- Takes 2 A at 25.2 V from a dock's pin into a robotic mower's sealed body.
- Datum: the fixing screw's axis for y (forward) and the underside of the body's floor for z (up); mm.
- Fixing: M4 screw at y 0, from below. A locating pin, 3.4 across and 2.5 long, points down at y −10.
- An O-ring lies in a groove round the screw, 10.1 across, open downward. The contact must close it.
- The dock's sprung pin, 6 across, comes from the front at z 34 and presses with 10 N.
- A 2.6 thick upright rib on the body ends at y 24.8 at the pin's height and can back the contact.
- Free room: forward to y 30, up to z 55.
- Wet grass, rain and fertiliser; docking several times a day.
- 10,000 a year.

The current is small; corrosion and a steady contact face matter more. Brass 1 mm thick conducts well and bends easily, and nickel plating protects it. At 10,000 a year a progressive die pierces, bends and cuts it off in one pass.

The part is an angle, 14 mm wide. Its flat leg lies under the floor and covers the 10.1 mm groove with about 2 mm to spare on each side. A 4.2 mm hole takes the screw, and a 3.6 mm hole over the locating pin keeps the angle from turning.

The upright leg has its face at y 26 and its back at y 25, only 0.2 mm from the rib, so the dock's pin presses on a backed strip. It reaches z 46, 12 mm above the pin's axis, which leaves room for a mower that parks unevenly. The bend has a 2 mm inner radius, twice the thickness, so the brass does not crack.

The model, in CadQuery:

```python
"""Charging contact. y runs forward from the mower's drive axle and z up from the lawn, so the brief's datum lies at y 398, z 112; x = 0 is the contact's middle."""

import cadquery as cq

FLOOR_Z = 112
CONTACT_Y = 398
CONTACT_PIN_Y = 388
CONTACT_TAIL = 382
CONTACT_FACE, CONTACT_TOP, CONTACT_W, CONTACT_T, CONTACT_BEND = 424, 158, 14, 1, 2
CONTACT_HOLE = 4.2
CONTACT_PIN_HOLE = 3.6


t, r = CONTACT_T, CONTACT_BEND
contact = (
    cq.Workplane("YZ")
    .moveTo(CONTACT_TAIL, FLOOR_Z - t)
    .lineTo(CONTACT_FACE - t - r, FLOOR_Z - t)
    .tangentArcPoint((CONTACT_FACE, FLOOR_Z + r), relative=False)
    .lineTo(CONTACT_FACE, CONTACT_TOP)
    .lineTo(CONTACT_FACE - t, CONTACT_TOP)
    .lineTo(CONTACT_FACE - t, FLOOR_Z + r)
    .tangentArcPoint((CONTACT_FACE - t - r, FLOOR_Z), relative=False)
    .lineTo(CONTACT_TAIL, FLOOR_Z)
    .close()
    .extrude(CONTACT_W / 2, both=True)
)
floor = cq.Workplane("XY", origin=(0, 0, FLOOR_Z))
contact = contact.copyWorkplane(floor).pushPoints([(0, CONTACT_Y)]).hole(CONTACT_HOLE, t)
contact = contact.copyWorkplane(floor).pushPoints([(0, CONTACT_PIN_Y)]).hole(CONTACT_PIN_HOLE, t)

result = contact
```
